In a slide-in drone battery the release latch is a tongue of the case's floor, 22 mm wide. It bends up under the lower pouch cell each time the user takes the battery out. This part keeps the two apart.

- The cell is 32 mm wide. A raised bed carries it up to 19.5 mm from its rear end; from there on the latch's well is open below it.
- Along both sides of the well run ledges 1.2 mm wide, their inner edges 24.4 mm apart and their tops 0.25 mm below the bed.
- The latch's tip rises as far as the level of the ledges and is stopped there, just behind the cell.
- Nothing may chafe or pierce the pouch.
- One per battery, 60,000 a year.

The step between bed and ledges is 0.25 mm, so whatever fills it must be a film. Foam that thin would tear. PET of 0.25 mm is tough and insulates, and it makes the ledges level with the bed, so the cell lies flat.

The piece is 31 mm wide. It bridges the 24.4 mm between the ledges with over 3 mm to spare on each side, and stays just inside the cell's own width. Its length of 19.4 mm covers the open well from the bed to the end of the cell.

It is self-adhesive only in a band 4 mm wide along each 19.4 mm side, and is stuck down before the cell goes in. The bands cover the ledges and end 0.5 mm short of the latch's edges. Between them the film must be bare: the latch rises almost to its underside, and adhesive there could hold the latch up and leave the battery unlocked. It is cut from the roll on a steel-rule die, with corners of 1.5 mm radius, because a sharp film corner could itself mark the pouch.

The model, in CadQuery:

```python
"""Cell liner. Shuts the latch's well off from the lower cell."""

import cadquery as cq

LINER = (31, 19.4, 0.25)
TAPE_R = 1.5

result = (
    cq.Workplane("XY")
    .rect(*LINER[:2])
    .extrude(LINER[2])
    .edges("|Z")
    .fillet(TAPE_R)
)
```
